Fourteen magnets spin round a stator in salt water, and this part carries them and closes their magnetic circuit. They are 25 mm long and 2.1 mm thick, with backs curved to 46.6 mm diameter, glued in. Each throws itself outward with 44 N at 7,560 rpm, and about 0.07 mWb passes along the part between neighbours, plus leakage.

Measure from the seam with the cap above. The cap's spigot, 46.76 mm across and 4.5 mm long, is pressed and bonded in, and has a glue groove 1 to 2 mm below the seam. The magnets lie from 3 to 28 mm below it. A plastic ring, 47.2 mm across and 3 mm high, is glued in directly under them. The fixed base's face is 32 mm below the seam; tolerances and bearing play together can take 0.35 mm, and the two must never touch. Stay within 55 mm diameter. We build 3,000 a year.

The ring has to conduct flux, so aluminium and 316 are out, and ferritic stainless saturates sooner and still pits. Mild steel it is, turned from tube with bore and outside in one set-up, then electrocoated inside and out. A scratch through the coat will rust.

With 50 mm outside and a 46.7 mm bore the wall is 1.65 mm. 0.07 mWb over 1.65 × 25 mm² is 1.7 T before leakage, close to what the steel takes, so I go no thinner. The plain bore backs every magnet, and the outward force goes into the steel.

Length is 31.5 mm. That leaves 0.5 mm to the base, and 0.15 mm at the worst. At the open end a counterbore, 47.3 mm across and 3.5 mm deep, gives the plastic ring a shoulder at the magnets' lower ends. Near the seam a groove 0.3 mm deep faces the one in the spigot, and epoxy sets across both as a key.

The part in build123d (millimetres):

```python
"""Rotor ring. Its open end stands on z = 0, and the seam with the cap is at z = RING_H.

BASE_H, RING_Z and CORE_Z are heights above the underside of the fixed base; the magnets' lower ends are at CORE_Z.
"""

from build123d import *

CAN_D = 50
BASE_H = 13
RUNNING_GAP = 0.5
RING_H = 31.5
SEAM_CHAMFER = 0.15
LEAD_IN = 0.3
RING_Z = BASE_H + RUNNING_GAP
CORE_Z = 17
RING_BORE = 46.7
MAGNET_T = 2.1
MAGNET_GLUE = 0.05
MAGNET_D = RING_BORE - 2 * MAGNET_GLUE
MAGNET_BORE = MAGNET_D - 2 * MAGNET_T
LOCK_Z, LOCK_W, LOCK_DEPTH = 1, 1, 0.3  # below the seam: facing grooves in spigot and ring, where the epoxy sets as a locking ring
MOUTH_D, MOUTH_H = 47.3, CORE_Z - RING_Z  # the end ring's seat in the rotor ring
UP = (Align.CENTER, Align.CENTER, Align.MIN)


def rims(builder, *circles):
    """The round edges about the z axis, each given as (diameter, height)."""
    return [e for e in builder.edges().filter_by(GeomType.CIRCLE) for d, z in circles
            if abs(2 * e.radius - d) < 1e-4 and (e.arc_center - Vector(0, 0, z)).length < 1e-4]


def half_section(*corners):
    """A section to revolve about z, from corners (diameter, height)."""
    return Face(Wire.make_polygon([(d / 2, 0, z) for d, z in corners]))


def groove(d0, d1, z, width):
    """The section of a groove between two diameters, from z upward."""
    return half_section((d0, z), (d1, z), (d1, z + width), (d0, z + width))


with BuildPart() as ring:
    Cylinder(CAN_D / 2, RING_H, align=UP)
    Hole(RING_BORE / 2)
    Cylinder(MOUTH_D / 2, MOUTH_H, align=UP, mode=Mode.SUBTRACT)
    chamfer(rims(ring, (CAN_D, 0), (CAN_D, RING_H)), SEAM_CHAMFER)
    chamfer(rims(ring, (MOUTH_D, 0), (RING_BORE, RING_H)), LEAD_IN)
    revolve(groove(MAGNET_BORE, RING_BORE + 2 * LOCK_DEPTH, RING_H - LOCK_Z - LOCK_W, LOCK_W), Axis.Z, mode=Mode.SUBTRACT)

result = ring.part
```
